Two parallel scissor arms of a pallet lift must be held as one stiff frame.
- The arms are 10 thick, and their inner faces stand 66 apart.
- The piece sits between them, 260 along from their lower pivot and centred on their line of pivots. The upper pivot is at 320.
- Two M5 countersunk screws come through each arm, 16 apart along it. They reach 10 past its inner face.
- With the lift folded, a turning screw or a fixed block comes up to 10 below the arms' line here, and the fork's top plate lies 17 above it.
- The arms carry the lift's load themselves. Allow a side push of 250 N at the folded frame, acting 260 from this piece.
- 1200 a year, indoors.

A plain block does this. I saw it from bright 30 x 10 flat bar, mill both ends square to 66 long, and drill and tap them in a jig. The ends need care: their distance sets the arms' spacing, and their squareness keeps the arms parallel. An end 0.1 out of square over its 30 would put an arm 0.9 out at the lower pivot. Countersunk heads leave no play, so the threads' spacing of 16 must be true as well.

The 30 side lies along the arms, because a side push racks the frame in that direction. 250 N x 260 mm is 65 N m. Even if one end took it all, the section through its two threads would see 49 MPa, so S235 is plenty.

Across the arms' line the block is only 10 high. That keeps it 5 from the pieces below when the lift is folded, less a little for the arms' slope, and well under the top plate.

The M5 threads are 12 deep for screws that enter by 10. Two screws at each end, 16 apart, stop the block from turning, which one screw couldn't.

The model, in CadQuery:

```python
"""Inner tie. The origin is the block's middle, 260 along from the arms' lower pivot; x runs along the arms, y up and z from arm to arm."""

import cadquery as cq

SIDES = (-1, 1)
PITCH = {3: 0.5, 4: 0.7, 5: 0.8, 6: 1, 8: 1.25, 10: 1.5, 12: 1, 18: 1}  # 12 and 18 are fine threads
ARM_T = 10
INNER_U = 38
ARM_TIE = (30, 10, 16)


def blind_hole(d, depth):
    """Tapped to depth; the drill goes on, and ends in its point."""
    core, more = d - PITCH[d], 2.5 * PITCH[d]
    return (
        cq.Workplane("XZ")
        .polyline([
            (0, 0),
            (d / 2, 0),
            (d / 2, -depth),
            (core / 2, -depth),
            (core / 2, -depth - more),
            (0, -depth - more - 0.3 * core),
        ])
        .close()
        .revolve(360, (0, 0, 0), (0, 1, 0))
    )


half = INNER_U - ARM_T / 2
tie = cq.Workplane("XY").box(ARM_TIE[0], ARM_TIE[1], 2 * half)
for x in SIDES:
    hole = blind_hole(5, 12).translate((x * ARM_TIE[2] / 2, 0, half))
    tie = tie.cut(hole).cut(hole.mirror("XY"))

result = tie
```
